- Left wall of a drying chamber. It carries one side of six sliding wire trays and lets wet air out near the door.
- Datum: middle of the chamber-side face, x back, z up. The opposite wall is 302 mm away.
- It joins floor and ceiling at z = ±121.4, and the front frame at x = −213.5.
- Trays: 300 × 330 mm, 3.5 mm rim wire, wire centres at z = −98.6 and every 36.5 mm up to +83.9; pushed in, they span x = −207 to 123, where a guard crosses.
- A loaded tray weighs 1.2 kg and must not tip when drawn out past its middle.
- At x = 213.5, four ST3.5 screws with U nuts (7 mm throat): z = ±28 and ±105, 7 mm outward.
- To clear: floor collars, 3.8 mm across, at x = ±181 and ±206, 9.5 mm outward. The opposite wall, this one's mirror image, must also clear rivet tails, 5.3 mm across, on the front frame at z = ±85, 9 mm outward.
- Exhaust: 1,500 mm² or more, ahead of x = −190.
- Food contact, damp air at 70 °C. 30,000 a year.

Food and steam touch this wall, and it has to stretch into ledges, so it is 0.5 mm stainless 304, blanked, pressed and pierced.

Six ledges stand 6 mm into the chamber. The tray has 1 mm of room at each side, so even when it is pushed right across, its wire still rests on the ledge. The upper flank slopes 30° from level, so drips run off it. It does not centre the tray: pushed aside, one wire climbs as much as the other sinks. The lower flank runs back steeply, which eases the pressing. When a tray is drawn out, its back end rises against the ledge above. The top tray has none, so a seventh ledge lies 29 mm higher. All stop 3 mm short of the guard.

Flanges 14 mm wide turn outward all round. They give room for spot welds and put the rear screws 7 mm from the edge, as the U nuts need. Holes of 5.5 mm clear the collars; those of 7 mm are there for the rivets at the opposite wall, which has the same holes.

Twelve upright slots of 30 × 5 mm, ahead of the ledges, open 1,736 mm².

The model, in CadQuery:

```python
"""Left liner. Origin in the middle of the chamber-side face; x back, y up (the brief's z), z into the chamber."""

from math import cos, radians, sin, tan
import cadquery as cq

WIDTH = 340
FOOT_H = 20
T, THIN, BEND_R = 0.6, 0.5, 0.6  # cabinet sheet, sheet inside the chamber, inside radius
FLANGE = 14
NOTCH = 1.6
SIDE = WIDTH / 2
END = 213.5
FLOOR = FOOT_H + 2 * T
CEILING = 264
LINER_X = 151
ROOM_H = CEILING - FLOOR
ROOM_Z = (CEILING + FLOOR) / 2
TRAY_W = 300
TRAY_D = 330
RIM_D = 3.5
TRAY_COUNT, TRAY_PITCH, TRAY_LOW, TRAY_Y = 6, 36.5, 44, -42
TRAY_ZS = [TRAY_LOW + k * TRAY_PITCH for k in range(TRAY_COUNT)]
GUARD_Y = TRAY_Y + TRAY_D / 2
LEDGE_FRONT, LEDGE_BACK, LEDGE_DEEP, LEDGE_CREST, LEDGE_R = -192, GUARD_Y - 3, 6, 4, 2
LEDGE_TOP, LEDGE_UNDER, LEDGE_END = 60, 30, 30  # flank angles off the wall
HOLD_DOWN = 29  # one more ledge, this far over the top tray, keeps it from tipping
FOOT_W = 18
REAR_FOOT_L = 40
FOOT_IN = 0.5
FOOT_X, FOOT_Y = SIDE - FOOT_IN - FOOT_W / 2, END - REAR_FOOT_L / 2
FOOT_SCREW_PITCH = 25
THRUST_WASHER = (6.4, 12, 1.6)
SEAT_H = 0.5
STRIKER_X = 160
DOOR_H = 241
DOOR_LOW = FOOT_H + THRUST_WASHER[2] + SEAT_H
DOOR_Z = DOOR_LOW + DOOR_H / 2
RIVET_ZS = (DOOR_Z - 85, DOOR_Z + 85)
CLEAR = 4.5
THROAT = 7  # from a spring nut's screw to the sheet's edge
FOOT_SCREW_YS = [end * (FOOT_Y + way * FOOT_SCREW_PITCH / 2) for end in (-1, 1) for way in (-1, 1)]
REAR_SCREW_X, REAR_SCREW_ZS = LINER_X + FLANGE - THROAT, [ROOM_Z + z for z in (-105, -28, 28, 105)]


def row(count, pitch):
    return [(k - (count - 1) / 2) * pitch for k in range(count)]


RIM_RISE = (RIM_D / 2 - (LINER_X - (TRAY_W - RIM_D) / 2) * cos(radians(LEDGE_TOP))) / sin(radians(LEDGE_TOP))
LEDGE_ROOTS = [z - RIM_RISE - ROOM_Z for z in (*TRAY_ZS, TRAY_ZS[-1] + HOLD_DOWN)]
LINER_SLOTS = [(x - END, z) for x in (7, 15) for z in row(6, 36)]  # exhaust
LINER_FOOT_HOLES = [(y, LINER_X - FOOT_X) for y in FOOT_SCREW_YS]
LINER_END_HOLES = {
    -END: (7, [(z - ROOM_Z, LINER_X - STRIKER_X) for z in RIVET_ZS]),
    END: (CLEAR, [(z - ROOM_Z, LINER_X - REAR_SCREW_X) for z in REAR_SCREW_ZS]),
}


def liner_form(inset):
    """What lies under the panel with its four flanges folded down: under its face at inset 0, under its back at inset THIN."""
    above, below, end = (inset * tan(radians(a / 2)) for a in (LEDGE_TOP, LEDGE_UNDER, LEDGE_END))
    top_run, under_run, end_run = (LEDGE_DEEP / tan(radians(a)) for a in (LEDGE_TOP, LEDGE_UNDER, LEDGE_END))
    long, wide = LEDGE_BACK - LEDGE_FRONT - 2 * end, top_run + LEDGE_CREST + under_run - above - below
    ledge = (
        cq.Workplane("XZ", origin=(LEDGE_FRONT + end, -above, -inset))
        .wedge(long, LEDGE_DEEP, wide, end_run, top_run, long - end_run, wide - under_run, centered=False)
        .edges("not (<Z or >Z)")
        .fillet(LEDGE_R + 1 - inset)
        .edges(">Z")
        .fillet(LEDGE_R + THIN - inset)
    )
    form = (
        cq.Workplane("XY", origin=(0, 0, -FLANGE))
        .box(2 * (END - inset), ROOM_H - 2 * inset, FLANGE - inset, centered=(True, True, False))
        .edges(">Z")
        .fillet(BEND_R + THIN - inset)
    )
    for z in LEDGE_ROOTS:
        form = form.union(ledge.translate((0, z, 0)))
    wall = form.faces("|Z").faces(">Z[1]").val()
    roots = [edge for wire in wall.innerWires() for edge in wire.Edges()]
    return form.newObject(roots).fillet(LEDGE_R + inset)


slots = cq.Workplane("XY").pushPoints(LINER_SLOTS).slot2D(30, 5, 90).extrude(FLANGE, both=True)
notches = cq.Workplane("XY").rarray(2 * END, ROOM_H, 2, 2).rect(2 * NOTCH, 2 * NOTCH).extrude(FLANGE, both=True)
foot_holes = (
    cq.Workplane("XZ", origin=(0, -ROOM_H / 2, 0))
    .pushPoints(LINER_FOOT_HOLES)
    .circle(5.5 / 2)
    .extrude(2 * T, both=True)
)

liner = liner_form(0).cut(liner_form(THIN)).cut(slots).cut(notches).cut(foot_holes)
for y, (d, holes) in LINER_END_HOLES.items():
    liner = liner.cut(
        cq.Workplane("YZ", origin=(y, 0, 0)).pushPoints(holes).circle(d / 2).extrude(2 * T, both=True)
    )

result = liner
```
